- Two of these stand in the head of a centrifuge shaft, 10 mm from its axis. Each is the pivot of a latch pawl and, above the head, drives the rotor.
- Datum: the pin's lower end, z 0.
- Head: 4 mm H6 holes, up to z 5.9 and again from z 13 to z 18. The pin must stay put without other fastening, and a punch from below must be able to drive it out.
- Pawl: between those holes, swings on the pin with a 4.1 mm bore.
- Rotor: comes down from above at any angle. Its ceiling, at z 19, has eight 4.3 mm recesses on the same circle, with 90° funnels 8.4 mm wide; they end at z 26.
- Torque: 5 N·m, at worst all on one pin.
- Wet and steamy.
- 6,000 a year.

All the torque on one pin is 5,000 / 10 = 500 N. The straight part reaches at most 5.7 mm above the head, so bending is about 450 MPa. Hardened 420 carries that with room to spare, and also resists wear from the pawl.

The upper end is a 90° point, to match the funnels, with its tip rounded to R0.5. The funnels are wider than their spacing of 7.65 mm, so the point always lands on a slope and turns the free shaft until it slides in. At 25.5 mm long, the pin stops 0.5 mm short of the recess's bottom.

Both ends are turned on a length of bar. After hardening, the pin is ground centreless to between 4.010 and 4.015 mm, all on the plus side, so that every pin is tight in its H6 holes. A slim taper, 1 mm long at the lower end, starts it straight in the press.

The part in CadQuery (millimetres):

```python
"""Drive pin. The pawl's pivot, and above the head the driver of the rotor."""

import cadquery as cq

DRIVE_PIN_D = 4
DRIVE_PIN_L = 25.5
PRESS = 0.01
POINT_R, PIN_LEAD_L, PIN_LEAD = 0.5, 1, 0.35

r, tip = (DRIVE_PIN_D + PRESS) / 2, POINT_R / 2
section = (
    cq.Sketch()
    .polygon([
        (0, 0),
        (r - PIN_LEAD, 0),
        (r, PIN_LEAD_L),
        (r, DRIVE_PIN_L - r + tip),
        (tip, DRIVE_PIN_L),
        (0, DRIVE_PIN_L),
        (0, 0),
    ])
    .vertices(">Y and (not <X)")
    .fillet(POINT_R)
    .reset()
)
pin = cq.Workplane("XZ").placeSketch(section).revolve(360, (0, 0, 0), (0, 1, 0))

result = pin
```
